A draw-out circuit breaker is racked in and out by a hand-turned steel screw, M12 x 1.75, and this part is the nut that passes the screw's thrust to two links over 31.5 mm of travel. The links' inner faces stand 32 mm apart, and each link hangs on an 8 mm steel pin held firmly in the part; the two pins share an axis that crosses the screw's at right angles, keep the part from turning, and end 7.5 mm from the screw's axis. A short circuit pulls the links along the screw with an estimated 8.5 kN in all; there is room for 16 mm above the screw's axis, 14 mm ahead of the pins' axis and 16 mm behind it, and 4,000 are needed a year.

This nut slides under load on a steel screw, so I make it of brass, which runs on steel without galling.

It is sawn from 22 mm square bar. The bar's flats stay as they are and leave 5 mm of wall round the M12 thread. A length of 31.6 mm gives 0.2 mm of play to each link.

The thread runs through all 22 mm, which is 12.5 turns of about 32 mm² each. At 8.5 kN that is 8,500 / (12.5 x 32) = 21 MPa, and a little more because the pins' hole crosses the thread.

That hole goes straight through, so both pins are in line after one reaming. At 7.97 mm it holds the 8 mm pins by a press fit. Each pin sits 8.3 mm deep and ends 1.5 mm short of the screw. The hole is reamed first, and the thread is then tapped across it.

The model, in OpenSCAD:

```openscad
// Racking block, drawn where it stands with the breaker racked in: x runs across, y back along the screw, z up.
// The origin lies 37 below the screw's axis and 70 ahead of the pins' axis.

$fn = 96;

TIGHT = 0.03;  // interference of the two pressed pins
RACK_Z = 37;
TRUNNION = [70, RACK_Z];  // y, z

width = 31.6;
side = 22;
rack_bore = 12;
trunnion_bore = 8 - TIGHT;
eps = 0.2;

difference() {
    translate([0, TRUNNION[0], TRUNNION[1]])
        cube([width, side, side], center = true);

    // rack bore, along y
    translate([0, TRUNNION[0], RACK_Z])
        rotate([90, 0, 0])
            cylinder(d = rack_bore, h = side + 2 * eps, center = true);

    // trunnion bore, along x
    translate([0, TRUNNION[0], TRUNNION[1]])
        rotate([0, 90, 0])
            cylinder(d = trunnion_bore, h = width + 2 * eps, center = true);
}
```
